- Right side wall of a foot pedal's switch compartment.
- Datum: x from the pedal's middle, y from its front, z from the base's underside.
- Inside it stands the base's folded side, outer face at x 83, with M4 nuts at (y 112, z 38) and (y 202, z 26).
- A treadle pin, 8 diameter, ends 0.2 inside that face at y 130, z 14. Nothing else keeps it from sliding out.
- In front it is welded to the hood's end wall at y 95. Only this wall and its mirror image on the left hold the hood to the base. The compartment ends at y 215.
- On top lies a flat cover, 170 wide and 140 long, sloping down 32° from y 95, z 132. Its M4 screws stand at x 74, 16 and 128 down the slope, and are undone for access to the switches.
- Boots, spatter. 60 a year.

Besides closing the side, this sheet holds the hood to the base and retains the treadle pin. It lies flat on the base's side at x 83 and starts at z 12, so it covers most of the pin's end. The pin then needs no clip or thread at this end.

It is 2 mm DC01, laser cut with one bend. The wall runs from y 95 to 215 and its upper edge follows the 32° slope. There a lip folds 18 mm inward to carry the cover. The lip is 132 long, shorter than the cover at both ends, so it stays clear of the walls in front and behind.

Two holes of 5.4 in the lip take self-clinching M4 nuts, because nobody can hold a loose nut under a closed cover. Two 4.5 holes in the wall take the screws into the base.

The part in OpenSCAD (millimetres):

```openscad
// Right cheek.

$fn = 96;

PEDAL_T = 2;
PEDAL_W = 166;
PEDAL_L = 215;
HOOD_L = 95;
SLOPE = 32;
SLOPE_TOP = 132;
SLOPE_L = 140;
CHEEK_Z = 12;
CHEEK_LIP = 18;
COVER_SCREWS = [[74, 16], [74, 128]];
CHEEK_SCREWS = [[112, 38], [202, 26]];
CLEAR_4 = 4.5;
CLINCH_4 = 5.4;
eps = 0.01;

x = PEDAL_W / 2 + PEDAL_T;
bend = 2 * PEDAL_T;

function under_slope(y, depth) =
    SLOPE_TOP - depth / cos(SLOPE) - (y - HOOD_L) * tan(SLOPE);

function edge(y) = under_slope(y, bend + 1);

function arc(center, radius, from, to, steps = 24) =
    [for (i = [0 : steps])
        let (a = from + (to - from) * i / steps)
        center + radius * [cos(a), sin(a)]];

module on_slope() {
    translate([0, HOOD_L, SLOPE_TOP]) rotate([-SLOPE, 0, 0]) children();
}

// The section of the bent sheet, with its outside corner at [x, 0].
module folded() {
    center = [x - bend, -bend];
    polygon(concat(
        [[x, -bend - 2]],
        arc(center, bend, 0, 90),
        [[x - CHEEK_LIP, 0], [x - CHEEK_LIP, -PEDAL_T]],
        arc(center, bend - PEDAL_T, 90, 0),
        [[x - PEDAL_T, -bend - 2]]
    ));
}

module cheek() {
    difference() {
        union() {
            translate([PEDAL_W / 2, 0, 0])
                rotate([90, 0, 90])
                    linear_extrude(PEDAL_T)
                        polygon([
                            [HOOD_L, CHEEK_Z],
                            [PEDAL_L, CHEEK_Z],
                            [PEDAL_L, edge(PEDAL_L)],
                            [HOOD_L, edge(HOOD_L)]
                        ]);
            on_slope()
                translate([0, SLOPE_L - 3, 0])
                    rotate([90, 0, 0])
                        linear_extrude(SLOPE_L - 8)
                            folded();
        }
        on_slope()
            for (p = COVER_SCREWS)
                translate([p[0], p[1], -PEDAL_T - eps])
                    cylinder(d = CLINCH_4, h = PEDAL_T + 2 * eps);
        for (hole = CHEEK_SCREWS)
            translate([x + eps, hole[0], hole[1]])
                rotate([0, -90, 0])
                    cylinder(d = CLEAR_4, h = PEDAL_T + 2 * eps);
    }
}

cheek();
```
